Wanted: the housing that carries a wheel's axle on the leg of a 320 kg slope mower.

It stands on a flat steel plate, the datum, and reaches out into the wheel. The plate has four 9 mm holes on an 84 mm circle at 45°, open from behind. Two bearings sit on the axle: 25 x 52 x 15, from 16 to 31 mm out, and 30 x 55 x 13, from 70 to 83 mm out. A loose ring of 51.9 mm fills the space between the first bearing and the plate. The wheel's hub turns from 85 mm out, and the rim leaves a room 168 mm across.

The tyre's middle is 97 mm out and its radius is 203 mm. Worst case is 1.57 kN upward plus 1.57 kN sideways at the ground. Expect mud and washing. 1,200 a year.

The worst moment at the plate is 1.57 kN × (97 + 203) mm = 471 N·m. That sets the flange and its screws, and the rest follows the bearings.

I turn it from 6061 aluminium. The barrel is 68 mm outside. Its weakest place is beside the flange, where the bore is 52 mm: 452 N·m there gives 22 MPa, so steel would only add weight.

The 52 mm bore runs straight out to the plate, so the inner bearing and its ring go in from that side. The 55 mm seat opens toward the wheel. Between them a 46 mm bore leaves a shoulder for each bearing.

The flange is 104 mm across and 12 mm thick, tapped M8 right through, one and a half diameters of thread. Screws come from behind the plate, so no heads stand near the wheel. The two on the pulled side take 3.1 kN each, with the sideways load pulling the flange off the plate. Powder coat outside, seats masked.

CAD program (build123d, mm):

```python
"""Axle housing. The axle lies along z, which counts from the tyre's middle toward the plate; the plate's face is at z = 97."""

import math
from build123d import *

BEARINGS = {6003: (17, 35, 10), 6006: (30, 55, 13), 6203: (17, 40, 12), 6204: (20, 47, 14), 6205: (25, 52, 15), 6206: (30, 62, 16), 6903: (17, 30, 7)}
M7 = 0.01
HUB_SHOULDER = 12
HOUSING_PCD = 84
HOUSING_FLANGE = 12
PLATE_Y = 97
PLATE_T = 6
CASE_Y = PLATE_Y + PLATE_T
SPACER_L = 7
DOWN = (Align.CENTER, Align.CENTER, Align.MAX)


def sin(angle):
    return math.sin(math.radians(angle))


def cos(angle):
    return math.cos(math.radians(angle))


def tan(angle):
    return math.tan(math.radians(angle))


def polar(r, angle):
    return r * cos(angle), r * sin(angle)


def circle_of(pcd, count, start=0):
    return [polar(pcd / 2, start + 360 * k / count) for k in range(count)]


def bent_path(points, radii, closed=False):
    """Lines through the points, each corner rounded to its radius."""
    points, runs = [Vector(p) for p in points], []
    for k, (p, r) in enumerate(zip(points, radii)):
        if not r:
            runs.append((p, None, p))
            continue
        a, b = (points[k - 1] - p).normalized(), (points[(k + 1) % len(points)] - p).normalized()
        half = a.get_angle(b) / 2
        runs.append((p + a * (r / tan(half)), p + (a + b).normalized() * (r / sin(half) - r), p + b * (r / tan(half))))
    edges = []
    for k, (start, middle, end) in enumerate(runs):
        if middle is not None:
            edges.append(Edge.make_three_point_arc(start, middle, end))
        after = runs[(k + 1) % len(runs)][0]
        if (closed or k < len(runs) - 1) and (after - end).length > 1e-6:
            edges.append(Edge.make_line(end, after))
    return Wire(edges)


def outline(points, plane=Plane.XY):
    """A face through (x, y) or (x, y, corner radius)."""
    area = sum(a[0] * b[1] - a[1] * b[0] for a, b in zip(points, [*points[1:], points[0]]))
    points = list(points) if area > 0 else list(reversed(points))
    return plane * Face(bent_path([p[:2] for p in points], [p[2] if len(p) > 2 else 0 for p in points], closed=True))


def corners_of(profile):
    """(r, z) corners of a turned profile, which lists (diameter, z) or (diameter, z, chamfer)."""
    points, out = [Vector(p[0] / 2, p[1]) for p in profile], []
    for k, (p, row) in enumerate(zip(points, profile)):
        sides = (points[k - 1], points[(k + 1) % len(points)])
        out += [p + (q - p).normalized() * row[2] for q in sides] if len(row) > 2 else [p]
    return [(p.X, p.Y) for p in out]


def half_section(profile):
    return outline(corners_of(profile), Plane.XZ)


HUB_Y = CASE_Y + 1
LEG_HUB_NOSE = 16
AXLE_SEAT = HUB_Y - LEG_HUB_NOSE - SPACER_L
INNER_6006, OUTER_6205 = HUB_SHOULDER + 2, AXLE_SEAT - BEARINGS[6205][2]
AXLE_HOUSING = [(55 - M7, INNER_6006, 0.5), (68, INNER_6006, 1), (68, PLATE_Y - HOUSING_FLANGE), (104, PLATE_Y - HOUSING_FLANGE, 1), (104, PLATE_Y, 0.5), (52 - M7, PLATE_Y, 0.5), (52 - M7, OUTER_6205),
                (46, OUTER_6205), (46, INNER_6006 + BEARINGS[6006][2]), (55 - M7, INNER_6006 + BEARINGS[6006][2])]
HOUSING_SCREWS = circle_of(HOUSING_PCD, 4, 45)

with BuildPart() as housing:
    revolve(half_section(AXLE_HOUSING), Axis.Z)
    with Locations([(x, y, PLATE_Y) for x, y in HOUSING_SCREWS]):
        Cylinder(8 / 2, HOUSING_FLANGE, align=DOWN, mode=Mode.SUBTRACT)

result = housing.part
```
